The lower beam of our folder has a closed box behind its web. This part is the box's upper side and the seat of the back gauge. We need 60 a year.

Datum: bend line y 0, floor z 0, machine's middle x 0. The web fills y 110 to 150, the box's back plate y 275 to 290, and the end flanges begin at x ±1652. The box's floor has its middle at z 462.5. Ribs meet the deck from below.

The upper face is at z 725. There the gauge has four M12 screws at x ±200 and ±560, y 205, reaching 20 mm down. Two M16 eye bolts at x ±900, y 220 help to lift the beam. A sensor box has M4 screws at x 1500, y 173 and 287.

Clamping presses 135 kN on the beam near y 0 and so twists the box with about 14 kN·m at each end.

Because the clamp presses in front of the web, the beam wants to twist, and a closed box resists that far better than open plates. The deck closes its top over the full length between the end flanges: 3304 x 150 x 25 mm.

Between the plates' middles the box is about 152 x 250 mm, so 14 kN·m gives 14000000 / (2 x 152 x 250) = 184 N/mm of shear, or 7 MPa in the deck. Strength is ample. The 25 mm are also useful for the threads: the gauge's M12 screws get their full 20 mm, and eye bolts hold without bosses.

The rear edge stands 10 mm beyond the back plate, as a ledge for the weld.

A rectangle of this size is sawn from S355 flat bar, with no profile to cut. Threads are cut after welding and stress relief. The M12 and M16 holes go right through. The two M4 threads are blind, 10 mm deep.

CAD program (build123d, mm):

```python
"""Lower beam deck."""

from build123d import *

SIDES = (-1, 1)  # left, right
RIGHT = (1, 0, 0)
REAR = (0, 1, 0)
DOWN = (0, 0, -1)
CUT = Mode.SUBTRACT
STANDING = (Align.CENTER, Align.CENTER, Align.MIN)
PITCH = {3: 0.5, 4: 0.7, 5: 0.8, 6: 1, 8: 1.25, 10: 1.5, 12: 1.75, 16: 2, 20: 2.5, 22: 1.5, 24: 2, 42: 2, 48: 2, 50: 1.5}
LIFT_D = 16
PLATE_IN = 1682
WEB_REAR = 150
BOX_REAR = 290
DECK_Z = 725
DECK_T = 25
WELD_LAND = 10  # plates stand out so far for their fillets
FLANGE_T = 30
BOX_HALF = PLATE_IN - FLANGE_T
DECK_LIFT = (900, 220)
SILL_SCREWS = [(x, 205) for x in (-560, -200, 200, 560)]
SENSOR_BOX_AT = (1500, 230)
SENSOR_BOX_SCREW_Y = 57


def facing(at, way, across=None):
    """The place whose z points along way, and whose x points across."""
    way, across = Vector(way).normalized(), Vector(across or (REAR if abs(way[0]) == 1 else RIGHT))
    return Location(Plane(at, across - way * across.dot(way), way))


def block(x0, x1, y0, y1, z0, z1, mode=Mode.ADD):
    with Locations(((x0 + x1) / 2, (y0 + y1) / 2, (z0 + z1) / 2)):
        Box(abs(x1 - x0), abs(y1 - y0), abs(z1 - z0), mode=mode)


def pegs(points, way, d, length, mode=Mode.ADD):
    with Locations(*[facing(p, way) for p in points]):
        Cylinder(d / 2, length, align=STANDING, mode=mode)


def holes(points, way, d, depth):
    pegs(points, way, d, depth, CUT)


def tapped(points, way, d, depth):
    """Blind threads, the core hole two pitches deeper."""
    holes(points, way, d, depth)
    holes(points, way, round(d - PITCH[d], 1), depth + 2 * PITCH[d])


with BuildPart() as part:
    block(-BOX_HALF, BOX_HALF, WEB_REAR, BOX_REAR + WELD_LAND, DECK_Z - DECK_T, DECK_Z)
    holes([(*p, DECK_Z) for p in SILL_SCREWS], DOWN, 12, DECK_T)
    holes([(s * DECK_LIFT[0], DECK_LIFT[1], DECK_Z) for s in SIDES], DOWN, LIFT_D, DECK_T)  # they also vent the box
    tapped([(SENSOR_BOX_AT[0], SENSOR_BOX_AT[1] + s * SENSOR_BOX_SCREW_Y, DECK_Z) for s in SIDES], DOWN, 4, 10)

result = part.part
```
